Needed: the inner half of a toy robot's right thigh, 100,000 a year. It faces the pelvis, and everything that joins leg to body passes through it.

Coordinates in mm: y backward from the hip's axis, z up from the floor, u outward from the thigh's seam, so this half lies at negative u.

- A 5 mm hip pin at (0, 111) runs right through. Its 7.6 collar starts at u = -0.2.
- Two 3 mm pins, fixed to the body at (7.8, 109.3) and (-8.5, 109.3), also pass through. They carry flat links whose inner faces are at u = -5.6 and -4.2. The block in the body that holds all three pins ends at u = -11.4.
- The thigh must swing freely and stop at ±10°. A child's pull makes 1.6 N m at the stop.
- A rocker's ball, 3.8 across, pushes the thigh fore and aft at (0, 99.5), u = -10.2. It slides a little up and down.
- Knee post at (-5, 63), about 7.6 across. It stands on the shin's cheek, whose face is at u = -16.7.
- The outer half has 4.8 bosses with 1.8 bores at (-3.7, 87) and (-5, 71.5). They take 2.3 x 8 screws with 4.4 heads, driven from this side.
- The foot motor's two 0.9 leads come in through the top of the thigh, on the seam at y = -5.

The body's fixed pins pass through a wall that swings, so the holes for them can serve as the stops. Two arc slots, centred on the hip and 3.4 mm wide, let the thigh turn until a pin meets an end at 10°. No other stop is needed.

1.6 N m at the nearer pin's 8 mm radius is 200 N. A bare 1.8 mm wall would take 37 MPa there, so pads thicken it inward to just short of the links. The thinner pad gives about 5 mm: 200 / (3 × 5) = 13 MPa, averaged over its depth.

The hip boss is 9 mm across with a gusset. Its bore is 5.4 mm at the mouth and narrows to about 5.2 mm, the draft that a core pin this long needs. The rocker's ball sits in an upright slot 4 mm wide and 5.2 mm high, snug fore and aft and free vertically.

The piece is injection-moulded ABS. Screw wells with collars find the outer half's bosses, and an 8 mm hole turns on the knee post.

The model, in FreeCAD:

```python
"""Right thigh inner. X is the brief's y, and Y its z.

The left thigh's half is drawn first, with Z as u, and then mirrored: in the result Z is -u, and the piece lies at positive Z.
"""

import math
import FreeCAD as App
import Part
from FreeCAD import Vector

LIMB_WALL = 1.8
SHELL_DRAFT, RIB_DRAFT, PIN_DRAFT, STRAIGHT_PIN = 2.0, 0.6, 0.55, 5.9
PLAY = 0.2
BOSS_D, CLEAR_D, WELL_D, WELL_BORE, WELL_FLOOR, SPIGOT = 4.8, 2.6, 7.6, 5.0, 1.8, 1.2
HIP = (0, 111)
KNEE = (-5, 63)
HIP_RANGE = 10
LINK_OFFSETS = (7.8, -8.5)
LINK_LEVEL = 109.3
LINK_PINS = [(HIP[0] + offset, LINK_LEVEL) for offset in LINK_OFFSETS]
# A sculpted body. A row is (station, rim from, rim to, height above the seam, depth below it, fullness at each rim, place of the crown).
# An end is (length over which it closes, fullness, corner radius at each rim).
THIGH = dict(
    rows=(
        (48, -19, 14, 16.3, 16.3, 3.6, 4, 0.5),
        (76, -19, 15, 16.3, 16.3, 3.6, 4, 0.5),
        (87, -18.5, 15, 14.8, 16.3, 3.4, 4, 0.5),
        (92, -18, 15, 14, 15, 3.3, 4, 0.5),
        (97.5, -17.5, 15, 13, 11.5, 3.2, 4, 0.5),
        (102, -17, 15, 12.3, 11.2, 3.2, 4, 0.5),
        (110, -15.5, 14.5, 10.5, 11.2, 3, 3.8, 0.5),
        (120.5, -13.5, 13, 8.5, 11.2, 3, 3.4, 0.5),
    ),
    start=(5, 2, 4, 4), end=(9.5, 2.1, 12, 12), step=3,
)
PIN_D = 3
HIP_PIN_D = 5
HIP_COLLAR = (7.6, -0.2, 1.2)
ROCKER_Y = 99.5
ROCKER_BALL = 3.8
THIGH_SCREWS = ((-3.7, 87), (-5, 71.5))
THIGH_CUT = ((-30, 73.5), (-16.5, 73.5, 3), (-13, 66, 3), (-13, 55, 7.5), (3, 55, 7.5), (3, 66, 3), (6.5, 73.5, 3), (25, 73.5), (25, 40), (-30, 40))
THIGH_PANEL, THIGH_STEP, THIGH_RIDGE, THIGH_BAND = (87.5, 101, 9.5), (100.5, 105, 6.5), (95, 96.5, 7), (83.5, 85.3)
LINK_T = 1.2
KNEE_LINK_U = -4.2
ANKLE_LINK_US = (KNEE_LINK_U - LINK_T - PLAY, KNEE_LINK_U)  # inner faces of the links on the rear pin and the front pin
HIP_BOSS_D = 9
LINK_PAD_W = 7
LEAD_GATE = (-5, 3.4)


def sin(degrees):
    return math.sin(math.radians(degrees))


def cos(degrees):
    return math.cos(math.radians(degrees))


def tan(degrees):
    return math.tan(math.radians(degrees))


def last_at(values, value):
    """The index of the last of some rising values that is not above value."""
    return sum(v <= value for v in values) - 1


def row_at(rows, station):
    """The row at a station, on curves that pass through the given rows and never overshoot them."""
    k = min(max(last_at([r[0] for r in rows], station), 0), len(rows) - 2)
    span = rows[k + 1][0] - rows[k][0]
    t = min(max((station - rows[k][0]) / span, 0), 1)

    def rate(i, j):
        i = min(max(i, 0), len(rows) - 2)
        return (rows[i + 1][j] - rows[i][j]) / (rows[i + 1][0] - rows[i][0])

    def slope(i, j):
        a, b = rate(i - 1, j), rate(i, j)
        return 2 * a * b / (a + b) * span if a * b > 0 else 0

    return [(1 - t) ** 2 * ((1 + 2 * t) * rows[k][j] + t * slope(k, j)) + t * t * ((3 - 2 * t) * rows[k + 1][j] + (t - 1) * slope(k + 1, j)) for j in range(1, 8)]


def hull(form, inset=0.0, seam=0.0):
    """The half of a form below its seam, smaller all round by inset, and reaching past the seam by seam."""
    rows = form["rows"]
    first, last, under = rows[0][0] + inset, rows[-1][0] - inset, 2.0

    def profile(station):
        near = [(row_at(rows, station + inset * sin(a)), inset * cos(a)) for a in range(-60, 61, 15)]
        inner, outer = (min, max) if inset > 0 else (max, min)
        low, high = outer(r[0] + d for r, d in near), inner(r[1] - d for r, d in near)
        height = inner(r[3] - d for r, d in near) + under
        for gap, (length, full, *corners) in ((station - first, form["start"]), (last - station, form["end"])):
            height *= (1 - max(1 - max(gap, 0) / (length - inset), 0) ** full) ** (1 / full)
            cut = [r - math.sqrt(max(r * r - max(r - gap, 0) ** 2, 0)) for r in (max(c - inset, 1) for c in corners)]
            low, high = low + cut[0], high - cut[1]
        return station, low, high, max(height, 0.3)

    def section(station, low, high, height):
        *fullness, crown = row_at(rows, station)[4:]
        crown = low + crown * (high - low)
        points = []
        for rim, full, turns in zip((low, high), fullness, (range(6), range(6, -1, -1))):
            k = (8 * 0.5 ** (1 / full) - 4) / 3
            for t in (i / 6 for i in turns):
                out, up = ((1 - u) ** 3 + 3 * u * (1 - u) ** 2 + 3 * k * u * u * (1 - u) for u in (t, 1 - t))
                z = height * up - under
                lean = tan(SHELL_DRAFT) * z
                a = crown + (rim - crown - math.copysign(lean, rim - crown)) * out
                s = station - lean * (2 * station - first - last) / (last - first)
                points.append(Vector(a, s, -z))
        curve = Part.BSplineCurve()
        curve.interpolate(Points=points, Parameters=[float(i) for i in range(13)])
        return Part.Wire([curve.toShape()])

    eased = [(1 - cos(180 * (1 - cos(180 * k / 240)) / 2)) / 2 for k in range(241)]
    fine = [profile(first + (last - first) * t) for t in eased]
    run = [0]
    for a, b in zip(fine, fine[1:]):
        run.append(run[-1] + math.hypot(b[0] - a[0], max(abs(v - u) for u, v in zip(a[1:], b[1:]))))
    count = round(run[-1] / form["step"])
    sections = []
    for reach in (run[-1] * k / count for k in range(count + 1)):
        i = min(last_at(run, reach), len(run) - 2)
        t = (reach - run[i]) / (run[i + 1] - run[i])
        sections.append(section(*(u + (v - u) * t for u, v in zip(fine[i], fine[i + 1]))))
    skin = Part.makeLoft(sections, False, False, False, 8).Faces[0]
    # the skin divides a block under the seam into the body and what is around it
    block = Part.makeBox(80, 100, 40 + seam, Vector(-40, 40, -40))
    pieces = block.generalFuse([skin])[0]
    return min(pieces.Solids, key=lambda solid: solid.Volume)


def outline(corners, grow=0.0, z=0.0):
    """A closed wire through corners (x, y) or (x, y, radius), larger all round by grow."""
    points = [Vector(c[0], c[1], z) for c in corners]
    hand = math.copysign(1, sum(a.cross(b).z for a, b in zip(points, points[1:] + points[:1])))
    bends = []
    for before, here, after, corner in zip(points[-1:] + points[:-1], points, points[1:] + points[:1], corners):
        come, go = (here - before).normalize(), (after - here).normalize()
        turn = math.atan2(come.cross(go).z, come.dot(go))
        here = here + (come + go).cross(Vector(0, 0, hand)) * (grow / (1 + come.dot(go)))
        radius = max(corner[2] + grow * hand * math.copysign(1, turn), 0.2) if corner[2:] and corner[2] else 0
        lead = radius * math.tan(abs(turn) / 2)
        middle = here + (go - come).normalize() * (radius * (1 / math.cos(turn / 2) - 1))
        bends.append((here - come * lead, middle, here + go * lead, radius))
    edges = []
    for (begin, middle, finish, radius), following in zip(bends, bends[1:] + bends[:1]):
        if radius:
            edges.append(Part.Arc(begin, middle, finish).toShape())
        edges.append(Part.LineSegment(finish, following[0]).toShape())
    return Part.Wire(edges)


def prism(corners, tip, root, draft=RIB_DRAFT, at=None):
    """An outline drawn along Z. It has its size at the level at (else at its tip), and widens toward its root."""
    slope, at = tan(draft) * math.copysign(1, root - tip), tip if at is None else at
    if not draft:
        return Part.Face(outline(corners, 0, tip)).extrude(Vector(0, 0, root - tip))
    return Part.makeLoft([outline(corners, slope * (z - at), z) for z in (tip, root)], True, True)


def post(place, d, tip, root, draft=RIB_DRAFT):
    """A round boss or core pin along Z: d across at its tip, wider toward its root."""
    base, way, length = Vector(*place, tip), Vector(0, 0, root - tip), abs(root - tip)
    if draft:
        body = Part.makeCone(d / 2, d / 2 + length * tan(draft), length, base, way)
    else:
        body = Part.makeCylinder(d / 2, length, base, way)
    body.rotate(base, Vector(0, 0, 1), 53.13)  # keeps the seam line off the ribs
    return body


def rect(x0, x1, y0, y1, radius=0):
    return [(x0, y0, radius), (x1, y0, radius), (x1, y1, radius), (x0, y1, radius)]


def turned(profile, place):
    """A profile of (radius, height) turned about a line along Z."""
    x, y = place
    points = [Vector(x + 0.6 * r, y + 0.8 * r, z) for r, z in profile]
    section = Part.Face(Part.makePolygon(points + points[:1]))
    return section.revolve(Vector(x, y, 0), Vector(0, 0, 1), 360)


def hole(place, d, mouth, bottom, lead=0.35):
    """A cored hole down along Z with a lead-in at its mouth; a deep one always narrows toward its bottom."""
    depth = mouth - bottom
    taper = depth * tan(PIN_DRAFT) if depth > STRAIGHT_PIN else 0
    return turned([(0, mouth + 0.1), (d / 2 + lead + 0.1, mouth + 0.1), (d / 2, mouth - lead), (d / 2 - taper, bottom), (0, bottom)], place)


def pillars(places, d):
    """Screw wells from the seam to the wall."""
    return [post(place, d, 1, -45) for place in places]


def spigots(places):
    """The collars by which a lower half's wells find the upper half's bosses."""
    return [post(place, WELL_D - 0.5, SPIGOT, -0.5) for place in places]


def screw_ways(places):
    """The boss's socket and the screw's way through the floor of each well."""
    radius = BOSS_D / 2 + 0.12
    profile = [(0, SPIGOT + 0.1), (radius + 0.4, SPIGOT + 0.1), (radius, SPIGOT - 0.3), (radius, 0), (CLEAR_D / 2, 0), (CLEAR_D / 2, -WELL_FLOOR - 0.2), (0, -WELL_FLOOR - 0.2)]
    return [turned(profile, place) for place in places]


def counterbores(places):
    return [post(place, WELL_BORE, -WELL_FLOOR, -45) for place in places]


def hip_slot(pin, width, face, draft):
    """An arc about the hip, from a face of the thigh's pad out through its wall. A link pin meets its ends at the ends of the stride."""
    radius, middle = math.dist(HIP, pin), math.degrees(math.atan2(pin[1] - HIP[1], pin[0] - HIP[0]))
    swing = HIP_RANGE - math.degrees(PLAY / radius)
    begin, finish = middle - swing, middle + swing
    sections = []
    for depth in (0, 10):
        half = width / 2 + depth * tan(draft)

        def at(r, angle, ahead=0):
            return Vector(HIP[0] + r * cos(angle) - ahead * sin(angle), HIP[1] + r * sin(angle) + ahead * cos(angle), face - depth)

        outer, inner = radius + half, radius - half
        sections.append(Part.Wire([
            Part.Arc(at(outer, begin), at(outer, middle), at(outer, finish)).toShape(),
            Part.Arc(at(outer, finish), at(radius, finish, half), at(inner, finish)).toShape(),
            Part.Arc(at(inner, finish), at(inner, middle), at(inner, begin)).toShape(),
            Part.Arc(at(inner, begin), at(radius, begin, -half), at(outer, begin)).toShape(),
        ]))
    return Part.makeLoft(sections, True, True)


def hip_bore():
    return hole(HIP, HIP_PIN_D + 2 * PLAY, HIP_COLLAR[1] - PLAY, -12)


def thigh_cuts():
    cavity = [prism(THIGH_CUT, 1, -25, 1, at=0), post(KNEE, WELL_D + 0.4, -10, -25, 0)]
    ball = ROCKER_BALL / 2 + 0.1
    cavity += [*counterbores(THIGH_SCREWS), prism(rect(-ball, ball, ROCKER_Y - 2.6, ROCKER_Y + 2.6, 1), -7, -16, 0)]
    cavity += [hip_slot(pin, PIN_D + 2 * PLAY, u - PLAY + 0.05, RIB_DRAFT) for pin, u in zip(LINK_PINS, ANKLE_LINK_US)]
    y, d = LEAD_GATE  # the motor's leads are laid into this notch before the thigh is closed
    return cavity, [Part.makeCylinder(d / 2, 8.5, Vector(y, 116.5, 0), Vector(0, 1, 0))]


def make_left_thigh_inner():
    shell = hull(THIGH)
    shell = shell.fuse(hull(THIGH, -0.5).common(prism(rect(-30, 30, *THIGH_BAND), -25, 1, at=-16)))
    for height, (low, high, half) in ((0.5, THIGH_PANEL), (0.3, THIGH_STEP), (1.1, THIGH_RIDGE)):
        shell = shell.fuse(hull(THIGH, -height).common(prism(rect(-30, -8, low, high), -half, 1, 2)))
    shell = shell.removeSplitter()

    inside = hull(THIGH, LIMB_WALL, 0.5)
    inside = inside.cut(pillars(THIGH_SCREWS, WELL_D))
    inside = inside.cut(post(HIP, HIP_BOSS_D, HIP_COLLAR[1] - PLAY, -20))
    # a gusset on the hip's boss, and pads under the links
    inside = inside.cut(prism(rect(HIP[0] - 0.8, HIP[0] + 0.8, HIP[1] - 7.4, HIP[1] + 11), -2, -20))
    inside = inside.cut([hip_slot(pin, LINK_PAD_W, u - PLAY, RIB_DRAFT) for pin, u in zip(LINK_PINS, ANKLE_LINK_US)])
    shell = shell.cut(inside)

    for cuts in thigh_cuts():
        shell = shell.cut(cuts)
    shell = shell.cut(hip_bore())
    shell = shell.fuse(spigots(THIGH_SCREWS)).removeSplitter()
    return shell.cut(screw_ways(THIGH_SCREWS)).removeSplitter()


part = make_left_thigh_inner()

result = part.mirror(Vector(0, 0, 0), Vector(0, 0, 1))
Part.show(result)
```
